Cameras and scanners bolt to the underside of a plate that hangs below a drone. Design that plate, 100 a year, for outdoor use.

Take its centre as origin, y fore and aft. Four hexagon posts, 7 mm across flats and tapped M4, stand on its upper face at (±40, ±75) and carry it. Payloads of up to 4 kg bring M4 screws from below at (±25, ±50); crews change them often, so the threads must last. Their tops are flat and may be wide, so nothing may stand proud underneath.

A hard landing makes the load 120 N. The posts hang in soft dampers, so keep everything except the posts under 8 mm high, and stay within x ±60, where cables come down beside it.

The flush underside sets the thickness. A countersunk M4 head needs about 2.2 mm, so 3 mm sheet leaves 0.8 mm of straight hole above it.

Half the landing load acts 25 mm from each pair of posts: 60 x 25 = 1,500 N mm. The weakest section runs through the payload's holes, where two strips keep 10.6 mm each. There the stress is about 47 MPa, a quarter of what 5052-H32 yields at. That lets me cut a window of 36 x 130 mm and draw the sides in to 68 mm between the ends, which saves weight.

Threads in soft sheet would wear with daily changes, so the payload's holes are 5.4 mm, for M4 clinch nuts pressed in from above.

The plate is flat: the laser cuts outline, window and nut holes, a jig guides the countersunk ones, and anodising finishes it.

The model, in build123d:

```python
"""Payload plate."""

from build123d import *

PAYLOAD = (96, 166, 3)
PAYLOAD_WAIST = (34, 58)
PAYLOAD_WINDOW = (36, 130, 10)
PAYLOAD_FEET = [(x, y) for x in (-40, 40) for y in (-75, 75)]
PAYLOAD_HOLES = [(x, y) for x in (-25, 25) for y in (-50, 50)]
CLEAR = {2.5: 2.9, 3: 3.4, 4: 4.5}
SINK = {3: 6.72, 4: 8.96}
PAYLOAD_CLINCH_D = 5.4
CUT = Mode.SUBTRACT


def rod(at, way, d, length):
    return Solid.make_cylinder(d / 2, length, Plane(origin=at, z_dir=way))


def cone(at, way, d):
    """A 90 degree countersink or lead-in, d across at its mouth."""
    return Solid.make_cone(d / 2, 0, d / 2, Plane(origin=at, z_dir=way))


def payload_outline():
    (width, length, _), (waist, neck) = PAYLOAD, PAYLOAD_WAIST
    half = [(width / 2, length / 2), (width / 2, neck + 9), (waist, neck), (waist, -neck), (width / 2, -neck - 9), (width / 2, -length / 2)]
    with BuildSketch() as plan:
        Polygon(*[(-x, y) for x, y in half], *reversed(half), align=None)
        fillet(plan.vertices(), 6)
        RectangleRounded(*PAYLOAD_WINDOW, mode=CUT)
        with Locations(*PAYLOAD_HOLES):
            Circle(PAYLOAD_CLINCH_D / 2, mode=CUT)
    return plan.sketch


with BuildPart() as plate:
    extrude(payload_outline(), amount=PAYLOAD[2])
    for x, y in PAYLOAD_FEET:
        add([rod((x, y, 0), (0, 0, 1), CLEAR[4], PAYLOAD[2]), cone((x, y, 0), (0, 0, 1), SINK[4])], mode=CUT)

result = plate.part
```
